This housing carries a rover's wheel bearings and joins the wheel's reducer to the axle. Measure from the axle's end face, outward positive.

The axle end is 100 mm square with a 92 mm bore and M6 threads at ±40, ±40. The reducer's fixed ring is 85 mm across, from -29.8 to -19.8, held by eight M4 screws on a 75 mm circle. Its 63.1 mm cup turns inside, reaching +2. Two bearings, 40 x 62 x 12, lie at 6 to 18 and 50 to 62, their outer rings pushed toward each other. A 62 mm seal fills 63 to 70. The wheel's hub passes over the outside with a 72 mm bore.

The wheel's centre plane is at 50. Allow 1.84 kN radial, 600 N sideways at 330 mm radius and 204 N m torque. It meets sand and wet. Make four a year.

Bearings, reducer and axle must share one axis inside a 72 mm hub, so the walls are thin. I turn and bore it from 7075-T6 bar, then mill the flange to the axle's 100 mm square.

The nose is 70 mm outside, 1 mm clear of the hub all round, which leaves 4 mm of wall over the 61.98 mm bearing seats. Between them the bore narrows to 56 mm, giving each outer ring a shoulder. The outer seat runs on to the end and also takes the seal.

At the nose's root the bending is 1,840 N x 42 mm + 600 N x 330 mm = 275 N m; on 13,000 mm³ that is 21 MPa.

Inboard, a 91.96 mm spigot centres the housing in the axle and an 85 mm recess centres the reducer. A 66 mm bore clears the turning cup by about 1.5 mm. The 8 mm flange takes four M6 screws. The reducer's M4 threads are 11 mm deep.

CAD program (FreeCAD, mm):

```python
"""Drive housing."""

import math

import FreeCAD as App
import Part
from FreeCAD import Vector

PITCH = {2: 0.4, 3: 0.5, 4: 0.7, 5: 0.8, 6: 1, 8: 1.25, 12: 1, 22: 1, 25: 1.5}  # ISO metric threads; fine from 12
CLEAR = {3: 3.4, 4: 4.5, 5: 5.5, 6: 6.6, 8: 9}
SLIP = 0.04
N7 = 0.02
AXLE_W = 100
DRIVE_BORE, DRIVE_SCREW, DRIVE_FLANGE_T, DRIVE_FLANGE_D, NOSE_D, NOSE_END = 92, 40, 8, 130, 70, 70
WAVE_OD = 85
WAVE_PCD = 75
WAVE_SEAT = -19.8
OUT_OD = 62
OUT_W = 12
OUT_INNER_Z = 6
OUT_OUTER_Z = 50
OUT_SEAT = OUT_OD - N7
DRIVE_HOUSING = [(WAVE_OD / 2, -32, 0.5), ((DRIVE_BORE - SLIP) / 2, -32, 0.8), ((DRIVE_BORE - SLIP) / 2, 0), (DRIVE_FLANGE_D / 2, 0), (DRIVE_FLANGE_D / 2, DRIVE_FLANGE_T),
                 (NOSE_D / 2, DRIVE_FLANGE_T), (NOSE_D / 2, NOSE_END, 0.5), (OUT_SEAT / 2, NOSE_END, 0.5), (OUT_SEAT / 2, OUT_OUTER_Z), (28, OUT_OUTER_Z), (28, OUT_INNER_Z + OUT_W),
                 (OUT_SEAT / 2, OUT_INNER_Z + OUT_W), (OUT_SEAT / 2, 5, 0.5), (33, 5), (33, WAVE_SEAT), (WAVE_OD / 2, WAVE_SEAT)]
Z = Vector(0, 0, 1)


def sin(angle):
    return math.sin(math.radians(angle))


def cos(angle):
    return math.cos(math.radians(angle))


def ring(pcd, count, z):
    """The places of a bolt circle."""
    return [Vector(pcd / 2 * cos(360 * k / count), pcd / 2 * sin(360 * k / count), z) for k in range(count)]


def corners(x, y):
    return [(-x, -y), (x, -y), (x, y), (-x, y)]


def chamfered(profile):
    """The corners (radius, z) of a turned profile; a third number chamfers that corner."""
    points = []
    for k, p in enumerate(profile):
        for q in (profile[k - 1], profile[(k + 1) % len(profile)]) if len(p) > 2 else (p,):
            share = p[2] / math.dist(p[:2], q[:2]) if len(p) > 2 else 0
            points.append((p[0] + (q[0] - p[0]) * share, p[1] + (q[1] - p[1]) * share))
    return points


def section(profile):
    points = [Vector(r, 0, z) for r, z in chamfered(profile)]
    return Part.Face(Part.makePolygon(points + points[:1]))


def drill(part, d, depth, places, normal=Z):
    """Holes into a face with the given normal."""
    return part.cut([Part.makeCylinder(d / 2, depth, p, -normal) for p in places])


def tap(part, m, depth, places, normal=Z):
    """A blind thread, with its core hole three pitches deeper."""
    part = drill(part, m, depth, places, normal)
    return drill(part, round(m - PITCH[m], 1), depth + 3 * PITCH[m], places, normal)


housing = section(DRIVE_HOUSING).revolve(Vector(0, 0, 0), Z, 360)
housing = housing.common(Part.makeBox(AXLE_W, AXLE_W, 4 * NOSE_END, Vector(-AXLE_W / 2, -AXLE_W / 2, -2 * NOSE_END)))
housing = drill(housing, CLEAR[6], DRIVE_FLANGE_T, [Vector(*p, DRIVE_FLANGE_T) for p in corners(DRIVE_SCREW, DRIVE_SCREW)])
housing = tap(housing, 4, 11, ring(WAVE_PCD, 8, WAVE_SEAT), -Z)

result = housing
Part.show(result)
```
